An adjustable stop for a slide table: 10,000 a year, two per slide. Lengths run back from its striking face.

It screws into an M10 × 1 bracket thread 14.5 mm long, which begins 0.5 mm behind the face when the bolt is backed off. A 3 mm nut locks it at the bracket's rear. From there it must go 5 mm further in, turned with a 5 mm hexagon key, with the nut still fully on the thread.

A bought urethane plug softens the landing. Its nose is 4.5 mm in diameter and 4.2 mm long, its shank 7 mm in diameter and 4 mm long. The nose should stand 1.2 mm proud and go flat at about 120 N; after that, metal must meet the steel block. The standing load is 281 N, a blow about 850 N. Indoors, damp air.

The bolt's face ends the stroke against steel, so the bolt is C45, turned and threaded from bar, with the socket broached and nickel plating against rust.

The length adds up from the face: 0.5 + 14.5 + 3 + 5 = 23 mm. At 25 mm, 2 mm still stand behind the nut at full adjustment.

The plug sits in a 6.5 mm hole that squeezes its 7 mm shank. Squeezed, the shank grows by about 0.65 mm, so the hole is 3 + 4 + 0.65 = 7.65 mm deep. The 3 mm in front leaves 1 mm round the nose, into which it bulges as it goes flat.

Around the hole a ring from 6.9 to 8.8 mm strikes the block: 23.4 mm², so 12 MPa standing and 36 MPa in a blow.

The socket is 5.08 mm across flats and 5 mm deep. Nearly 10 mm of solid steel remain between it and the plug.

The part in CadQuery (millimetres):

```python
"""Stop bolt. Its striking face lies at z = 0, its socket at the top."""

import math
import cadquery as cq

EDGE_BREAK = 0.2
DRILL_POINT = 140
BOLT = 10
BOLT_LENGTH = 25
BOLT_CHAMFER = 0.6
BOLT_KEY = 5.08  # socket to ISO 4762 for a 5 mm key
BOLT_SOCKET, BOLT_SOCKET_LEAD, BOLT_PILOT, BOLT_PILOT_DEPTH = 5, 0.45, 5.2, 6.5
TIP_SHANK_LENGTH = 4
TIP_SEAT = 6.5
TIP_STRETCH = 0.65  # the plug's shank grows so much longer as its seat squeezes it, and then stands on the seat's floor
TIP_ROOM = 3  # in front of the shank, where the nose bulges as it goes flat
TIP_SEAT_DEPTH = TIP_ROOM + TIP_SHANK_LENGTH + TIP_STRETCH


def point_of(d):
    return d / 2 / math.tan(math.radians(DRILL_POINT / 2))


seat = (
    cq.Workplane("XY")
    .circle(TIP_SEAT / 2)
    .extrude(TIP_SEAT_DEPTH)
    .union(cq.Workplane("XY").circle(TIP_SEAT / 2 + EDGE_BREAK).extrude(EDGE_BREAK, taper=45))
)

pilot = (
    cq.Workplane("XZ", origin=(0, 0, BOLT_LENGTH))
    .polyline([
        (0, 0),
        (BOLT_PILOT / 2 + BOLT_SOCKET_LEAD, 0),
        (BOLT_PILOT / 2, -BOLT_SOCKET_LEAD),
        (BOLT_PILOT / 2, -BOLT_PILOT_DEPTH),
        (0, -BOLT_PILOT_DEPTH - point_of(BOLT_PILOT)),
    ])
    .close()
    .revolve(360, (0, 0, 0), (0, 1, 0))
)

socket = (
    cq.Workplane("XY", origin=(0, 0, BOLT_LENGTH))
    .polygon(6, BOLT_KEY / math.cos(math.pi / 6))
    .extrude(-BOLT_SOCKET)
)

bolt = (
    cq.Workplane("XY")
    .circle(BOLT / 2)
    .extrude(BOLT_LENGTH)
    .edges("%CIRCLE")
    .chamfer(BOLT_CHAMFER)
    .cut(seat)
    .cut(pilot)
    .cut(socket)
)

result = bolt
```
